- One sheet of the 40 mm stator stack in a six-pole, 200 W servo motor.
- Outside: an aluminium housing bored 70.00 mm, put on hot. At 100 K of warming it outgrows steel by 0.08 mm, and a radial M3 set screw at 270° must then stop the stack from turning.
- Inside: a rotor of 37.2 mm that needs 0.4 mm of running gap. Its field in the gap peaks at about 0.9 T.
- Winding: nine coils of 76 turns, 0.53 mm bare wire, each spanning 60°, with one coil side to a slot. Slots are lined with 0.25 mm film.
- The flux alternates at 150 Hz, so iron loss counts.
- Purge air must get past the stack from end to end.
- Needed: sheets for 400 stacks a year.

Nine coils with one side to a slot make 18 slots. I take 0.5 mm M400-50A, a common grade for 150 Hz, and stamp it in a progressive die, which 400 x 80 = 32,000 sheets a year pay for.

The teeth are parallel, 3.6 mm wide. One tooth collects the flux of 6.6 mm of bore, so it runs at 0.9 x 6.6 / 3.6 = 1.65 T, about as high as this steel should go. Behind the slots 5.2 mm of ring is left. Each slot has about 45 mm², of which 76 x 0.22 = 17 mm² is copper; the rest takes enamel, liner and air. The mouth is 1.8 mm, wide enough for the wires.

The outside is 70.1 mm, for 0.1 mm of shrink. Three round notches in the rim line up to seams. One takes the set screw's tip, and the others leave a way for air. Each lies behind a tooth, where the ring stays 5.2 mm wide.

CAD program (CadQuery, mm):

```python
"""Stator lamination."""

from math import cos, radians, sin
import cadquery as cq

STATOR_D = 70
SHRINK_FIT = 0.1
STATOR_BORE = 38
LAMINATION_T = 0.5
SLOTS, TOOTH_W, SLOT_MOUTH, SLOT_NECK_R, SLOT_CENTRE_R = 18, 3.6, 1.8, 20.2, 27
SLOT_ANGLE = 180 / SLOTS
SLOT_END_R = SLOT_CENTRE_R * sin(radians(SLOT_ANGLE)) - TOOTH_W / 2
SEAM_D, SEAMS = 4, 3
LOCK_ANGLE = 270


def polar(radius, angle):
    return radius * cos(radians(angle)), radius * sin(radians(angle))


def ring(radius, count, start=0):
    return [polar(radius, start + 360 * k / count) for k in range(count)]


def slot_half(radius):
    """Half a slot's width at that distance from the axis."""
    return (radius * sin(radians(SLOT_ANGLE)) - TOOTH_W / 2) / cos(radians(SLOT_ANGLE))


def slot_room(start):
    """A slot between parallel teeth, from the radius start to its round bottom."""
    x, y = polar(SLOT_END_R, 90 + SLOT_ANGLE)
    return (
        cq.Workplane("XY")
        .moveTo(start, slot_half(start))
        .lineTo(start, -slot_half(start))
        .lineTo(SLOT_CENTRE_R + x, -y)
        .threePointArc((SLOT_CENTRE_R + SLOT_END_R, 0), (SLOT_CENTRE_R + x, y))
        .close()
        .extrude(LAMINATION_T)
    )


SEAM_SPOTS = ring(STATOR_D / 2 + 0.5, SEAMS, LOCK_ANGLE)

mouth = (
    cq.Workplane("XY")
    .center(STATOR_BORE / 2, 0)
    .rect(4, SLOT_MOUTH)
    .extrude(LAMINATION_T)
)
slot = slot_room(SLOT_NECK_R).union(mouth)

lamination = (
    cq.Workplane("XY")
    .circle((STATOR_D + SHRINK_FIT) / 2)
    .circle(STATOR_BORE / 2)
    .extrude(LAMINATION_T)
)
for k in range(SLOTS):
    lamination = lamination.cut(slot.rotate((0, 0, 0), (0, 0, 1), 360 * k / SLOTS))

seams = (
    cq.Workplane("XY")
    .pushPoints(SEAM_SPOTS)
    .circle(SEAM_D / 2)
    .extrude(LAMINATION_T)
)
lamination = lamination.cut(seams)

result = lamination
```
